A sliding frame moves a glass-handling head sideways on two 38.1 mm bars, and this plate closes the frame's right end. Take the point midway between the bars: they lie 115 mm above and below it, and the frame's back plate, 320 mm high, stands 42 mm ahead. A cylinder's 25 mm rod ends at that same point in an M16 stud, fixed with a washer and a nut outside the plate. The frame is brought on from ahead after the cylinder is in place; the bars follow. The bars end 150 mm from the frame's middle, and at full travel what they slide in reaches out to 130 mm, and the 52 mm nut that holds the cylinder, round its rod, to 130.7 mm. Each bar hole takes up to 27 kN, and the cylinder pulls with up to 26 kN and pushes with up to 35 kN. Plan for 150 a year, used outdoors.

Only 19.3 mm is free between the moving parts and the bars' ends, so the plate is 19.05 mm thick, nearly all there is. It needs it. The rod acts 42 mm from the weld to the back plate, which makes 35 × 0.042 = 1.5 kN m. If about 110 mm of the plate's height carries that, the stress is some 220 MPa, acceptable in S355.

The stud has to enter while the frame moves straight back. A plain hole would prevent that, so there is a notch 17.5 mm wide, open at the rear edge and ending in a half-round at the stud's centre. The rod's 25 mm shoulder bears on the inner face and the nut, through its washer, on the outer one.

The bar holes are 38.4 mm, each in a lobe of 40 mm radius that leaves 21 mm of steel round it. They bear with 27,000 / (38.1 × 19.05) = 37 MPa. The profile is laser-cut, then welded to the back plate.

The part in build123d (millimetres):

```python
"""Shift end right, drawn flat: X ahead, Y up, from midway between the bars; the inner face lies on Z = 0."""

import math
from build123d import *

T19 = 19.05
PIN_L = 38.1
CUT_PLAY = 0.3
CLEAR = {3: 3.4, 4: 4.5, 5: 5.5, 6: 6.6, 8: 9, 10: 11, 12: 13.5, 16: 17.5, 20: 22}
SIDES = (-1, 1)  # lower, upper bar
BAR_SPREAD = 115
SHIFT_LOBE = 40
SHIFT_BACK, SHIFT_HEIGHT = 42, 160


def outline(corners, radius=0, mode=Mode.ADD):
    """Draws an outline anticlockwise through corners (x, y), rounded by radius, and round circles (x, y, r); a negative r is a bay."""
    spots = [(Vector(c[0], c[1]), c[2] if len(c) > 2 else 0) for c in corners]
    runs = []
    for (a, ra), (b, rb) in zip(spots, spots[1:] + spots[:1]):
        out = (b - a).normalized().rotate(Axis.Z, -math.degrees(math.acos((ra - rb) / (b - a).length)))
        runs.append((a + out * ra, b + out * rb))
    edges = []
    for (start, end), (following, _) in zip(runs, runs[1:] + runs[:1]):
        edges.append(Edge.make_line(start, end))
        if (following - end).length > 1e-6:
            edges.append(Edge.make_tangent_arc(end, (end - start).normalized(), following))
    face = Face(Wire(edges))
    sharp = [v for v in face.vertices() if any(r == 0 and (Vector(v) - p).length < 1e-6 for p, r in spots)]
    face = face.fillet_2d(radius, sharp) if radius and sharp else face
    add(face if face.normal_at().Z > 0 else -face, mode=mode)


def holes(diameter, spots):
    with Locations(*[tuple(spot) for spot in spots]):
        Circle(diameter / 2, mode=Mode.SUBTRACT)


BARS = [(0, s * BAR_SPREAD) for s in SIDES]
notch = CLEAR[16]

with BuildPart() as end:
    with BuildSketch():
        outline([(SHIFT_BACK, 5 - SHIFT_HEIGHT), (SHIFT_BACK, SHIFT_HEIGHT - 5), (*BARS[1], SHIFT_LOBE), (-22, 60), (-22, -60), (*BARS[0], SHIFT_LOBE)])
        with Locations((-40, 0)):
            SlotCenterToCenter(80, notch, mode=Mode.SUBTRACT)
        holes(PIN_L + CUT_PLAY, BARS)
    extrude(amount=T19)

result = end.part
```
